- One of two folding blades of a drone propeller that turns anticlockwise, seen from above.
- Tip radius 300 mm. The hinge is parallel to the rotor's axis and 23.5 mm from it.
- At the hinge, a brass liner 8 mm outside and 10 long turns on the pivot; washers above and below leave 10 mm of height.
- The hub's middle block is 24 mm long and 16 wide. The blade must fold 110° either way.
- A pair lifts 60 N at 5,000 rpm; top speed is 5,300 rpm.
- Blades are used in matched pairs, outdoors in spray.
- 240 a year.

Blades must match in shape and weight, and the twisted aerofoil would be slow to machine, so 240 a year justify a mould. Glass-filled nylon is stiff and tough, and the knurled brass liner is moulded in.

Pull loads the root. About 37 g centred 137 mm out gives 0.037 × 0.137 × 555² = 1,560 N at top speed. The neck, 16 × 4.4 mm, carries 22 MPa, and the 17 mm eye round the liner 17 MPa. Lift bends the neck harder: 30 N × 180 mm / 52 mm³ = 104 MPa, less what the pull takes off, so it needs a spin test. The neck's width also lets the blade reach 110° before it meets the hub's block.

In plan the blade is widest at 120 mm radius, 45 mm, and narrows to 10 at the tip. The angle falls from 17° to 6°, as the air meets the faster tip more flatly. Thickness runs from 4.4 to 1.6 mm. Both edges are 0.8 mm thick.

CAD program (CadQuery, mm):

```python
"""Anticlockwise blade. Its hinge is the z axis, with z = 0 halfway up the eye; it points to +x, and the rotor's axis is at x = -23.5. Radii in the rows count from the rotor's axis."""

from math import radians, tan
import cadquery as cq

PROP_R = 300
HINGE_R = 23.5
BLADE_T = 4.4
EYE_D = 17
EYE_H = 10
LINER_D = 8
BLADE_NECK = 8
BLADE_ROWS = [(50, 10, 13, 4.4, 9), (72, 14, 21, 4.4, 17), (96, 17, 26, 4.3, 17), (120, 18, 27, 4.2, 15), (150, 17.5, 27, 3.9, 12),
              (180, 16, 25, 3.6, 10), (210, 14, 22, 3.2, 9), (240, 12, 19, 2.8, 8), (270, 9.5, 14.5, 2.3, 7), (290, 7, 10, 1.9, 6), (PROP_R, 4, 6, 1.6, 6)]
BLADE_ROOT_ROW = (HINGE_R + 13, BLADE_NECK, BLADE_NECK, BLADE_T, 0)
BLADE_EDGE = 0.8


def blade_chord(row, hand):
    """The leading and the trailing point of a section, in the middle of the edges' lands."""
    r, lead, trail, thick, angle = row
    sink = 0 if row is BLADE_ROOT_ROW else (thick - BLADE_EDGE) / 2
    return [(hand * y, y * tan(radians(angle)) - sink) for y in (lead, -trail)]


def blade_section(row, hand):
    """A flat-bottomed aerofoil; at the root it fills out to the neck."""
    (nose_y, nose_z), (tail_y, tail_z) = blade_chord(row, hand)
    root = row is BLADE_ROOT_ROW
    land = (BLADE_T if root else BLADE_EDGE) / 2
    rise = 0 if root else row[3] - BLADE_EDGE
    back = [
        (nose_y + (tail_y - nose_y) * u, nose_z + (tail_z - nose_z) * u + land + rise * h)
        for u, h in ((0, 0), (0.08, 0.55), (0.3, 1), (0.65, 0.7), (1, 0))
    ]
    return (
        cq.Workplane("YZ", origin=(row[0] - HINGE_R, 0, 0))
        .spline(back, parameters=[0, 0.14, 0.36, 0.68, 1])
        .lineTo(tail_y, tail_z - land)
        .lineTo(nose_y, nose_z - land)
        .close()
        .val()
    )


hand = 1

eye = (
    cq.Workplane("XZ")
    .polyline([
        (0, EYE_H / 2),
        (EYE_D / 2 - 0.1, EYE_H / 2),
        (EYE_D / 2, 0),
        (EYE_D / 2 - 0.1, -EYE_H / 2),
        (0, -EYE_H / 2),
    ])
    .close()
    .revolve(360, (0, 0, 0), (0, 1, 0))
)

# the neck thickens toward the eye
neck_end = BLADE_ROOT_ROW[0] - HINGE_R
neck = (
    cq.Workplane("XZ")
    .polyline([
        (0, EYE_H / 2 - 1),
        (neck_end, BLADE_T / 2),
        (neck_end, -BLADE_T / 2),
        (0, 1 - EYE_H / 2),
    ])
    .close()
    .extrude(BLADE_NECK, both=True)
)

blade = cq.Solid.makeLoft([blade_section(row, hand) for row in [BLADE_ROOT_ROW, *BLADE_ROWS]])

liner_hole = cq.Workplane("XY").circle(LINER_D / 2).extrude(EYE_H / 2, both=True)

result = eye.union(neck).union(cq.Workplane(obj=blade)).cut(liner_hole)
```
